A feeler pad tells a grinding head when to stop cutting. This rod carries the pad far below the head and lets it be set from above.

Zero is the head's top face. The rod turns in a 10 mm bore through the head, 23.8 mm long. On top sits a knob, 20 mm high, whose 10 mm bore runs from 8 to 18.5 mm up; below it is a 15 mm pocket for a spring. A lever's 5 mm pin passes through knob and rod 13 mm up. At the bottom, a block with a 7 mm bore lies from 110 to 122 mm down and is held by a 3 mm pin at 116 mm. Both pins lie in the same direction.

The wall pushes the pad sideways with up to 45 N. The rod's bending spoils the depth of cut, so keep it under 0.2 mm at the block. Along its axis it may move 0.3 mm at most. Oil and grinding dust are everywhere. Quantity: 100 a year.

Stiffness decides this part, not strength. The block's pin lies 92 mm below the head. At 9.96 mm thick it bends 45 × 92.2³ / (3 × 206,000 × 483) = 0.12 mm; the length inside the head adds a little more. An 8 mm rod would bend 0.28 mm and fail the limit. The stress at the circlip groove is only about 48 MPa, so plain C45 steel does.

The rod starts as bright bar, is ground to its running fit and blackened. It keeps one diameter from 18 mm above the head down to the block. There it steps to 6.96 mm, and the shoulder sets the block's height. The thin end stops 1 mm inside the block.

A groove just under the head takes a 10 mm circlip. With the knob above, this holds the rod in height. The groove starts only 0.05 mm below the head, because the 1 mm clip also shifts in its 1.1 mm width: the rod can move 24.95 − 23.8 − 1 = 0.15 mm. A groove that started 0.2 mm below the head would allow 0.3 mm. That is the whole limit, and a clip 0.06 mm thin, which is within its tolerance, would make it 0.36 mm. The groove's lower side is held to 24.95 ± 0.05 mm below zero. The play is then 0.1 to 0.26 mm, with head and knob to size.

The two cross holes, 5 and 3 mm, are drilled in one jig, so lever and pad keep their angle.

The model, in CadQuery:

```python
"""Follower rod."""

import cadquery as cq

EDGE = 0.5  # chamfer of turned edges
RUN = 0.04  # play of a running fit, off the shaft
STUB_D = 7
CROSS_PIN_D = 3
HEAD_T = 23.8
ROD_D = 10
BLOCK_Z = -116
KNOB_H = 20
LEVER_Z = 13
LEVER_PIN = 5
BLOCK_D = 12
CIRCLIPS = {10: (9.6, 1.1, 1, 1.8, 3.3), 15: (14.3, 1.1, 1, 2.2, 3.6)}

STUB_TOP = BLOCK_Z + BLOCK_D / 2
ROD_CLIP_Z = -HEAD_T - 0.05  # the clip's shift in its groove adds to the rod's play

stub = (
    cq.Workplane("XY", origin=(0, 0, STUB_TOP))
    .circle((STUB_D - RUN) / 2)
    .extrude(-(BLOCK_D - 1))
    .faces("<Z")
    .edges()
    .chamfer(EDGE)
)

rod = (
    cq.Workplane("XY", origin=(0, 0, STUB_TOP))
    .circle((ROD_D - RUN) / 2)
    .extrude(KNOB_H - 2 - STUB_TOP)
    .faces("<Z or >Z")
    .edges()
    .chamfer(EDGE)
    .union(stub)
)

# The groove of the circlip, whose upper face bears on the head
floor, width = CIRCLIPS[ROD_D][:2]
groove = (
    cq.Workplane("XY", origin=(0, 0, ROD_CLIP_Z))
    .circle((ROD_D + 1) / 2)
    .circle(floor / 2)
    .extrude(-width)
)
rod = rod.cut(groove)

# Cross holes for the lever pin and the block's pin
for d, z in [(LEVER_PIN, LEVER_Z), (CROSS_PIN_D, BLOCK_Z)]:
    pin = cq.Workplane("XZ", origin=(0, 0, z)).circle(d / 2).extrude(ROD_D, both=True)
    rod = rod.cut(pin)

result = rod
```
